- Closes the service opening of a robot joint against dust and spatter.
- Datum: the centre of the opening, on its flat seat.
- The opening is 82 mm across. Four M3 threads lie 45 mm from the centre, at ±40° and ±120° from the side of the elbow's branch, and take screws 5 mm deep.
- The housing is a domed pipe elbow of 90 mm radius, cut off by the seat. The seat lies 85 mm from the crossing of the elbow's axes, and its normal leans 14° from the joint's axis, away from the side branch. The lid must complete its shape.
- Wiring lies under the opening, so the inside should stay hollow.
- No load but knocks and its seal. It comes off for every service.
- 80 a year, with little money for tools.

The outside is a free-form cap, and 80 a year cannot pay for a mould. Printing it in PA12 powder gives that shape, its hollow and its screw pockets in one step.

The cap follows the housing's surface, with a wall of a little over 4 mm over its hollow. Cut straight off at the seat it would end in a feather edge that chips, so it stands on a 0.8 mm land.

A pilot 81.5 mm across and 4 mm deep centres it. The O-ring lies in a groove round this pilot, not under the rim, so it cannot push the lid off its seat. The groove's root is 79.6 mm, which leaves 1.2 mm for a 1.5 mm cord: squeezed by a fifth.

M3 × 8 screws sit in 6.4 mm pockets with 3 mm of nylon under their heads, and so reach 5 mm into the housing.

CAD program (FreeCAD, mm):

```python
"""Large lid. The cap of the housing's own surface, on a narrow land, with four sunk screws. Its O-ring lies round the pilot, and so doesn't lift it.
It is drawn in its place in the joint: z = 0 is the housing's output face, and the centre of the opening lies at x = -20.6, z = 215.5, on a seat tilted by 14 degrees."""

import math

import FreeCAD as App
import Part
from FreeCAD import Vector

CLEARANCE = {3: 3.4, 4: 4.5, 5: 5.5, 6: 6.6, 8: 9, 10: 11, 12: 13.5, 16: 17.5}
DOMED = ((-1, 0, 2), (-0.98, 0.33, 2.05), (-0.91, 0.63, 2.2), (-0.72, 0.9, 2.4), (-0.4, 1.07, 2.6), (-0.04, 1.12, 2.6), (0.3, 1.08, 2.45), (0.6, 1.025, 2.2))

# z runs from the housing's output face toward its lid, x along its side branch.
D = 180  # housing
BARREL = 133  # output face to the branch's axis
BRANCH = 112  # joint axis to the branch's face
BAND = 16  # width of the seam between two links; they meet in its middle
CROWN = DOMED  # outline of the outer corner
LID_TILT = 14
LID_H = 85  # crossing of the axes to the lid's seat
WINDOW = 82
LID_ANGLE = 120  # of the lid's two outer screws

LEDGE = 5
LID_WALL = 3
LID_SCREW_LENGTH = 8
LID_CORD = 1.5
LID_PILOT = 4
LID_LAND = 0.8  # the rim of a lid, in place of a feather edge
Y = Vector(0, 1, 0)
Z = Vector(0, 0, 1)
sin, cos = (lambda a, f=f: f(math.radians(a)) for f in (math.sin, math.cos))


def rod(d, z0, z1, x=0, y=0):
    return Part.makeCylinder(d / 2, z1 - z0, Vector(x, y, z0))


def spline(points, start, end):
    """A smooth cubic through points at whole parameters, with the given derivatives at its ends."""
    last = len(points) - 1
    slopes = [start] + [Vector() for _ in range(last - 1)] + [end]
    for _ in range(40):  # each sweep leaves less than a third of the error
        for k in range(1, last):
            slopes[k] = ((points[k + 1] - points[k - 1]) * 3 - slopes[k - 1] - slopes[k + 1]) * 0.25
    poles = [points[0], points[0] + start * (1 / 3)]
    for k in range(1, last):
        poles.append(points[k] * 2 - points[k + 1] + (slopes[k] * 2 + slopes[k + 1]) * (1 / 3))
    poles += [points[last] - end * (1 / 3), points[last]]
    curve = Part.BSplineCurve()
    curve.buildFromPolesMultsKnots(poles, [4] + [1] * (last - 1) + [4], [float(k) for k in range(last + 1)], False, 3)
    return curve.toShape()


def elbow_section(inner, outer, widest, half, fullness):
    """Half a section of a pipe elbow, from its inner corner over the side to its outer corner."""
    points = []
    for k in range(17):
        c, s = cos(k * 180 / 16), sin(k * 180 / 16)
        n = 2 if c > 0 else fullness
        r = (abs(c) ** n + abs(s) ** n) ** (-1 / n)
        points.append(widest + ((inner if c > 0 else outer) - widest) * (abs(c) * r) + Y * (half * s * r))
    way = Y * (half * math.pi / 16)
    return spline(points, way, way * -1)


def elbow(radius, barrel, branch, crown, wall=0):
    """A smooth elbow from the barrel round to x = branch, lofted through sections that fan about its inner corner."""
    r, pivot, crossing = radius - wall, Vector(branch, 0, barrel - branch), Vector(0, 0, barrel)
    rows = [(-1, -branch / r, 2), (-1, -0.7, 2), (-1, -0.35, 2), *crown, (0.85, 1.002, 2), (branch / r, 1, 2)]
    back = Part.BSplineCurve()
    back.interpolate(Points=[Vector(*row) for row in rows], InitialTangent=Vector(0, 1, 0), FinalTangent=Vector(1, 0, 0))
    sections = []
    for x, z, fullness in back.discretize(Number=25):
        outer = crossing + Vector(x, 0, z) * r
        way = (outer - pivot).normalize()
        widest = pivot + way * (branch / (way.x**8 + way.z**8) ** (1 / 8))  # on the two axes, blended at their crossing
        sections.append(elbow_section(pivot + way * (branch - r), outer, widest, r, fullness))
    side = Part.makeLoft([Part.Wire([e]) for e in sections], False, False, False, 8).Faces[0]
    ends = [Part.Face(Part.Wire([e, e.mirror(Vector(), Y)])) for e in (sections[0], sections[-1])]
    shell = Part.makeCompound([side, side.mirror(Vector(), Y), *ends])
    shell.sewShape()
    return Part.makeSolid(shell)


# The lid's seat
up = Vector(-sin(LID_TILT), 0, cos(LID_TILT))
plane = App.Placement(Z * BARREL + up * LID_H, App.Rotation(Y, -LID_TILT))


def skin(wall=0):
    """The housing's surface, seen from the lid's seat."""
    shape = elbow(D / 2, BARREL, BRANCH - BAND, CROWN, wall)
    shape.Placement = plane.inverse()
    return shape


def lid_screw_places():
    r = (WINDOW + 8) / 2
    return [Vector(r * cos(a), r * sin(a), 0) for a in (-LID_ANGLE, -40, 40, LID_ANGLE)]


# The root of the O-ring's groove, which squeezes it by a fifth.
lid_groove = WINDOW - 1.6 * LID_CORD

seat, middle = LID_SCREW_LENGTH - LEDGE, -LID_PILOT / 2

# The lid is built on its seat, at z = 0
cap = skin().common(Part.makeBox(600, 600, 200, Vector(-300, -300, 0)))
land = min(cap.Faces, key=lambda f: f.CenterOfMass.z).extrude(Z * LID_LAND)
lid = cap.translated(Z * LID_LAND).fuse(land).removeSplitter()
lid = lid.fuse(rod(WINDOW - 0.5, -LID_PILOT, 1)).removeSplitter()
lid = lid.cut(skin(LID_WALL).common(rod(WINDOW - 5, -LID_PILOT - 1, 60)))
lid = lid.cut(rod(WINDOW + 1, middle - 1, middle + 1).cut(rod(lid_groove, middle - 1, middle + 1)))
for p in lid_screw_places():
    lid = lid.cut(rod(CLEARANCE[3], -1, seat, p.x, p.y))
    lid = lid.cut(rod(6.4, seat, 40, p.x, p.y))
lid = lid.removeSplitter()

result = lid.transformed(plane.toMatrix())
Part.show(result)
```
